The left tail panel of a small plane plugs onto the fuselage by hand, and this part is the hard face at its foam root. All positions are measured aft from the root's leading edge; the root is 153 mm long and 15.8 mm thick. The panel's 4 mm carbon spar passes at 93 mm, and a servo plug of 8 × 3 mm at 63 mm. The fuselage's socket, 0.2 mm away, has a 4.2 mm hole at 23 mm against twist. At 41 mm it has a springy catch, 5 mm wide and 1.5 mm thick with a 1.3 mm barb on its front, which must pass through this part and hook behind it, 11.3 mm from the socket's face. Air lifts the panel with 5 N, centred 33 mm ahead of the spar. One is needed for each of 4,000 aircraft a year.

The catch will rub and snap at this part for years, so it is moulded in PA6, which is tough and slides well. The base is a 2.5 mm plate in the outline of the panel's root, glued to the foam, with three windows to save mass.

The catch needs a hard edge to hook behind, deeper than the plate. A tunnel therefore reaches 8.5 mm into the panel, which makes 11 mm with the plate. Its opening is 3.6 × 5.5 mm: room for the catch to bend past the edge. Its walls are at least 1.2 mm.

Lift ahead of the spar twists the panel with 5 N × 33 mm = 0.17 N m. A 4 mm peg at 23 mm, 70 mm from the spar, takes that with 2.4 N. It stands 2.5 mm proud, with a chamfer to find its hole.

The spar's hole is 4.1 mm. Peg and tunnel point in opposite directions along the mould's pull, so no slide is needed.

The part in CadQuery (millimetres):

```python
"""Tail rib. Its tunnel reaches into the panel, its peg into the socket.

x runs aft, with the root's leading edge at 815. z = 0 is the plate's face on the foam, and z points to the fuselage.
"""

import math
from itertools import accumulate
import cadquery as cq

LEFT, RIGHT = 1, -1
EDGE = 3  # trailing edges
LEAD_IN = 0.6  # the peg's chamfer
RIB = 2.5
TAIL = [(44, 815, 968, 15.5), (120, 834, 974, 12), (195, 856, 979, 10.5), (224, 874, 981, 9), (248, 905, 982, 7),
        (261, 941, 983, 5), (268, 971, 983, 3)]
NACA = [(1, 0), (0.8, 0.43), (0.55, 0.82), (0.3, 1), (0.12, 0.83), (0.03, 0.47)]
TAIL_SPAR_X = 908
TAIL_SPAR_D = 4
TAIL_SPAR_BORE = TAIL_SPAR_D + 0.1
TAIL_PLUG_X = 878
TAIL_PLUG_W = 8
TAIL_PLUG_H = 3
CATCH_X, CATCH_T, CATCH_W, CATCH_BARB, TUNNEL_L, TUNNEL_WALL = 856, 1.5, 5, 1.3, 11, 1.2
TAIL_PEG_X, TAIL_PEG_D = {LEFT: 838, RIGHT: 830}, 4  # it takes the panel's twist, and keeps a panel out of the wrong socket
TAIL_WINDOWS = [(866, 9, 10.5), (893, 16, 10), (928, 26, 6)]  # x, length, height, in rib and socket
GLUE_GAP = 0.1


def oblong(u0, u1, v0, v1):
    return [(u0, v0), (u1, v0), (u1, v1), (u0, v1)]


def prism(z, outline, depth, draft):
    """A drafted extrusion of a polygon, from z toward the panel: the tunnel's outside, or the steel that forms its opening."""
    plane = cq.Plane(origin=(0, 0, z), xDir=(1, 0, 0), normal=(0, 0, -1))
    return cq.Workplane(plane).polyline(outline).close().extrude(depth, taper=draft)


def tail_section(nose, tail, thick, edge=EDGE):
    """A symmetric section."""
    foil = [*NACA, (0, 0), *((u, -v) for u, v in NACA[::-1])]
    points = [(nose + (tail - nose) * u, thick / 2 * v + math.copysign(edge / 2 * u * u, len(NACA) - k)) for k, (u, v) in enumerate(foil)]
    steps = [math.hypot(b[0] - a[0], (b[1] - a[1]) * 0.04) ** 0.5 for a, b in zip(foil, foil[1:])]
    return cq.Workplane("XY").spline(points, parameters=[0, *accumulate(steps)]).close()


def tail_plate():
    """A plate of the tail's root section, from z = 0 toward the fuselage, with the plug's window and three that save mass."""
    plate = tail_section(*TAIL[0][1:]).extrude(RIB)
    plate = plate.cut(
        cq.Workplane("XY").box(TAIL_PLUG_W + GLUE_GAP, TAIL_PLUG_H + GLUE_GAP, 3 * RIB).translate((TAIL_PLUG_X, 0, 0))
    )
    for x, length, height in TAIL_WINDOWS:
        plate = plate.cut(
            cq.Workplane("XY").center(x, 0).rect(length, height).extrude(RIB).edges("|Z").fillet(2.5)
        )
    return plate


def tunnel_outline(over):
    return oblong(CATCH_X - CATCH_T / 2 - 0.2 - over, CATCH_X + CATCH_T / 2 + CATCH_BARB + 0.6 + over, -CATCH_W / 2 - 0.25 - over, CATCH_W / 2 + 0.25 + over)


def tunnel_steel():
    return prism(RIB, tunnel_outline(0), TUNNEL_L, 0.6)


side = LEFT

peg = (
    cq.Workplane("XY", origin=(TAIL_PEG_X[side], 0, RIB))
    .circle(TAIL_PEG_D / 2)
    .extrude(RIB)
    .faces(">Z")
    .chamfer(LEAD_IN)
)
spar_bore = cq.Workplane("XY").center(TAIL_SPAR_X, 0).circle(TAIL_SPAR_BORE / 2).extrude(RIB)

result = (
    tail_plate()
    .union(prism(0, tunnel_outline(TUNNEL_WALL + 0.2), TUNNEL_L - RIB, 1))
    .cut(tunnel_steel())
    .union(peg)
    .cut(spar_bore)
)
```
